In the front bracket of a servo motor, the outer ring of a 40 × 80 × 18 ball bearing must be held against its shoulder when the shaft is pushed inward with 590 N. Taking the ring's rear face as zero, the surrounding hub's face lies 0.15 mm lower and has four M4 threads on a 92 mm circle. The bearing's seals start inside 68.8 mm diameter and its ring has a 1 mm edge chamfer. Stationary windings leave 117 mm diameter free, and the spinning rotor begins 9 mm behind the ring. One per motor, 12,000 a year.

Nipping a ring from one side needs only a flat washer with four holes. It is pierced and blanked from 2.5 mm S355, tumbled and zinc plated.

The 70 mm bore bears on the ring's flat face between radii 35 and 39 and stays off the seal. The 104 mm outside leaves 3.75 mm of metal beyond the 4.5 mm screw holes and clears the windings. Since the ring stands 0.15 mm proud of the hub, the screws pull the plate onto the ring before it can touch the hub.

Each screw takes 590 / 4 = 148 N, 7 mm outside the ring's flat face. If only 20 mm of the plate's width works at each screw, the stress is 148 × 7 / (20 × 2.5² / 6) = 50 MPa, besides that of the nip. With 4 mm screw heads on top, 2.5 mm remains to the rotor.

The part in build123d (millimetres):

```python
"""Keeper plate."""

import math
from build123d import *

keeper_t, keeper_d, keeper_bore, keeper_r = 2.5, 104, 70, 46


def polar(r, angle):
    return r * math.cos(math.radians(angle)), r * math.sin(math.radians(angle))


def around(r, count, first=0):
    return [polar(r, first + 360 * k / count) for k in range(count)]


keeper_spots = around(keeper_r, 4, 45)
d = keeper_d
bore = keeper_bore
thick = keeper_t
spots = keeper_spots
spot_d = 4.5

with BuildPart() as part:
    with BuildSketch():
        Circle(d / 2)
        Circle(bore / 2, mode=Mode.SUBTRACT)
        if spots:
            with Locations(*spots):
                Circle(spot_d / 2, mode=Mode.SUBTRACT)
    extrude(amount=thick)

result = part.part
```
